In a servo's gear train this wheel must turn around a fixed post that holds its own bearing. z = 0 is the top of the bush in that post, on the wheel's axis.

- Post: 6.2 mm wide, round-ended, reaching 4.0 mm from the axis at the back; top at z −0.2.
- Shaft: an 11-tooth pinion, module 0.3, shift +0.35, turned down to Ø3.6 from z 0.2 to 2.1, with a shoulder above.
- Driving pinion: module 0.3, 12 teeth, 20°, shift +0.35, 8.85 mm away, toothed z −4.4 to −2.4. Ratio 47:12.
- On that same axis: a Ø16.9 wheel below z −4.4, a Ø5.9 pinion from z −2.1, and a Ø14.8 wheel from z 2.5 up.
- The gears float 0.3 mm.
- Stall: 25 N on the teeth, 0.15 N m to the shaft; 1,130 rpm, greased.

Make 5,000 a year.

The teeth have to run low, beside the post, while the shaft can only be gripped above it. That makes the wheel a hat: teeth on the brim, shaft in the crown.

The bore inside is 8.6 mm, 0.3 mm clear of the post at the back. The crown is 10.8 mm outside, so the wall is 1.1 mm and the neighbouring 5.9 mm pinion is cleared by 0.5 mm. The brim has 47 teeth, shifted −0.35, and is 1.5 mm thick from z −4.0 to −2.5. That leaves 0.4 mm to the wheel below and to the pinion teeth above, more than the float.

The web is 1.9 mm thick and broached to the shaft's teeth; 0.15 N m puts about 15 MPa on their flanks. A lead-in at the top starts the press. I turn it from both ends in 16MnCr5, hob and case-harden it, and grind under the brim.

The model, in CadQuery:

```python
"""Second wheel. A hat that covers the post, with its teeth on the brim.

Here z = 0 is the underside of the brim, which is z -4.0 in the brief.
"""

import math
import cadquery as cq


class Gear:
    """Involute teeth; shift is in modules, and backlash comes off each tooth."""

    def __init__(self, module, teeth, shift, backlash):
        self.module = module
        self.teeth = teeth
        self.shift = shift
        self.backlash = backlash

    @property
    def tip(self):
        return self.module * (self.teeth + 2 + 2 * self.shift)

    @property
    def root(self):
        return self.module * (self.teeth - 2.5 + 2 * self.shift)


PRESSURE_ANGLE, SHIFT = 20, 0.35
FAST_BACKLASH, SLOW_BACKLASH = 0.015, 0.008  # fast: this wheel and its driving pinion; slow: the shaft's teeth
SECOND_WHEEL = Gear(0.3, 47, -SHIFT, FAST_BACKLASH)
SECOND_PINION = Gear(0.3, 11, SHIFT, SLOW_BACKLASH)
LEAD_IN = 0.3
PRESS = 0.01  # on the diameter
FLANK_PLAY, SOCKET_LEAD = 0.015, 0.05
SECOND_FACE, HAT_D, HAT_BORE, HAT_H, HAT_WEB = 1.5, 10.8, 8.6, 6.1, 1.9
SECOND_STUB_D, SECOND_PILOT_D = 3.6, 3


def polar(radius, angle):
    return radius * math.cos(angle), radius * math.sin(angle)


def half_tooth(gear, radius):
    """Half the angle that a tooth takes at this radius."""
    pressure, pitch = math.radians(PRESSURE_ANGLE), gear.module * gear.teeth / 2
    thick = gear.module * (math.pi / 2 + 2 * gear.shift * math.tan(pressure)) - gear.backlash
    roll = math.acos(min(1, pitch * math.cos(pressure) / radius))
    return thick / (2 * pitch) + math.tan(pressure) - pressure - math.tan(roll) + roll


def teeth_outline(gear):
    """All teeth, the first on +x; they run a little past the tip circle, which the blank gives."""
    root, tip, step = gear.root / 2, gear.tip / 2 + 0.03 * gear.module, math.tau / gear.teeth
    radii = [root + (tip - root) * k / 5 for k in range(6)]
    outline = cq.Workplane("XY").moveTo(*polar(root, -half_tooth(gear, root)))
    for k in range(gear.teeth):
        rise, fall = ([polar(r, k * step + side * half_tooth(gear, r)) for r in radii] for side in (-1, 1))
        outline = (
            outline.spline(rise[1:], includeCurrent=True)
            .lineTo(*fall[-1])
            .spline(fall[-2::-1], includeCurrent=True)
        )
        if k < gear.teeth - 1:
            outline = outline.lineTo(*polar(root, (k + 1) * step - half_tooth(gear, root)))
    return outline.close()


def socket_points(gear, pilot, across):
    """Section of the broach for a socket that takes this gear's teeth."""
    inner, outer = pilot / 2 - 0.03, across / 2
    radii = (inner, (inner + outer) / 2, outer)
    flank = [(r, half_tooth(gear, r) + FLANK_PLAY / r) for r in radii]
    tooth = [(r, -a) for r, a in flank] + flank[::-1]
    return [polar(r, k * math.tau / gear.teeth + a) for k in range(gear.teeth) for r, a in tooth]


blank = cq.Workplane("XY").circle(SECOND_WHEEL.tip / 2).extrude(SECOND_FACE)
brim = teeth_outline(SECOND_WHEEL).extrude(SECOND_FACE).intersect(blank)

socket = (
    cq.Workplane("XY")
    .polyline(socket_points(SECOND_PINION, SECOND_PILOT_D, SECOND_STUB_D - PRESS))
    .close()
    .extrude(HAT_H)
)

result = (
    cq.Workplane("XY")
    .circle(HAT_D / 2)
    .extrude(HAT_H)
    .faces(">Z")
    .edges()
    .chamfer(LEAD_IN)
    .union(brim)
    .cut(cq.Workplane("XY").circle(HAT_BORE / 2).extrude(HAT_H - HAT_WEB))
    .faces(">Z")
    .workplane(origin=(0, 0, HAT_H))
    .cskHole(SECOND_PILOT_D, SECOND_STUB_D + 2 * SOCKET_LEAD, 90)
    .cut(socket)
)
```
